- Task: hold one end of the threaded adjuster in a push rod, by which a fitter levels a pallet truck's fork.
- Datum: the face toward the adjuster, on the rod's axis.
- Adjuster: a stud M24 × 2, 90 mm long, between two of these pieces set 30 mm apart. It must be able to go at least 5 mm deeper.
- A thin lock nut, 36 mm across flats, tightens against the face.
- The far end joins for good to a steel bar end, 30 wide and 25 thick, centred on the axis.
- Load: 58 kN of thrust along the axis, at each lift, and with it about 110 N m of bending from the friction in the rod's end bushes.
- Dust and some grease; indoors.
- 600 a year.

The thrust runs along one axis and the nut needs a true face, so this is a turned piece, 40 mm in diameter and 60 long. Around the thread, π/4 × (40² − 24²) = 804 mm² carries 58 kN at 72 MPa. The same ring's section modulus is π/32 × (40⁴ − 24⁴) / 40 = 5469 mm³, so the bending adds 20 MPa, which makes 92. S355 takes that, and welds to the bar without special care.

With 30 mm between the faces, 30 mm of stud sits in each piece, 1.25 times its diameter. The thread is 36 mm deep, which leaves 6 mm for adjustment. Behind the tap drill's point about 11 mm stays solid, so that the weld's end of the piece isn't hollow.

The thread is cut after welding: heat would pull a finished thread out of line with its partner, and the stud would bend. The same heat tips the face, so the face is skimmed square in the setting that cuts the thread. A 1 mm chamfer leaves a 38 mm face, wider than the nut's flats.

The model, in build123d:

```python
"""Rod socket. Welded to its bar end in a jig, and then tapped on the rod's axis. A lock nut seats on its turned face at z = 0."""

import math
from build123d import *

PITCH = {3: 0.5, 4: 0.7, 5: 0.8, 6: 1, 8: 1.25, 10: 1.5, 12: 1.75, 16: 2, 24: 2}  # M24 is fine
CORE = {3: 2.5, 4: 3.3, 5: 4.2, 6: 5, 8: 6.8, 10: 8.5, 12: 10.2, 16: 14, 24: 22}
ADJUSTER = 24
SOCKET_D = 40
SOCKET_L = 60
XZ = Plane(origin=(0, 0, 0), x_dir=(1, 0, 0), z_dir=(0, -1, 0))
UP = (0, 0, 1)


def tan(degrees):
    return math.tan(math.radians(degrees))


def outline(plane, *corners):
    """A closed sketch through corners (u, v), or (u, v, radius) where they are rounded."""
    spots, edges, ends = [Vector(*c[:2]) for c in corners], [], []
    for k, corner in enumerate(corners):
        here = spots[k]
        back, on = (spots[k - 1] - here).normalized(), (spots[(k + 1) % len(spots)] - here).normalized()
        radius, half = corner[2] if len(corner) > 2 else 0, math.radians(back.get_angle(on)) / 2
        reach = radius / math.tan(half)
        crown = here + (back + on).normalized() * (radius / math.sin(half) - radius) if radius else None
        ends.append((here + back * reach, crown, here + on * reach))
    for (start, crown, end), following in zip(ends, ends[1:] + ends[:1]):
        if crown is not None:
            edges.append(Edge.make_three_point_arc(start, crown, end))
        if (following[0] - end).length > 1e-6:
            edges.append(Edge.make_line(end, following[0]))
    return plane * Face(Wire(edges))


def tapped(size, mouth, way, depth):
    """A blind thread, with its tap drill three pitches deeper."""
    core, deep = CORE[size] / 2, depth + 3 * PITCH[size]
    section = outline(XZ, (0, 0), (size / 2, 0), (size / 2, depth), (core, depth), (core, deep), (0, deep + core / tan(59)))
    add(Plane(origin=mouth, z_dir=way) * Solid.revolve(section, 360, Axis.Z), mode=Mode.SUBTRACT)


def turned(*corners, mode=Mode.ADD):
    """Revolves a half section (radius, z) about z."""
    revolve(outline(XZ, *corners), Axis.Z, mode=mode)


ADJUSTER_DEPTH = 36


def socket_blank():
    r = SOCKET_D / 2
    with BuildPart() as blank:
        turned((0, 0), (r - 1, 0), (r, 1), (r, SOCKET_L), (0, SOCKET_L))
    return blank.part


with BuildPart() as socket:
    add(socket_blank())
    tapped(ADJUSTER, (0, 0, 0), UP, ADJUSTER_DEPTH)

result = socket.part
```
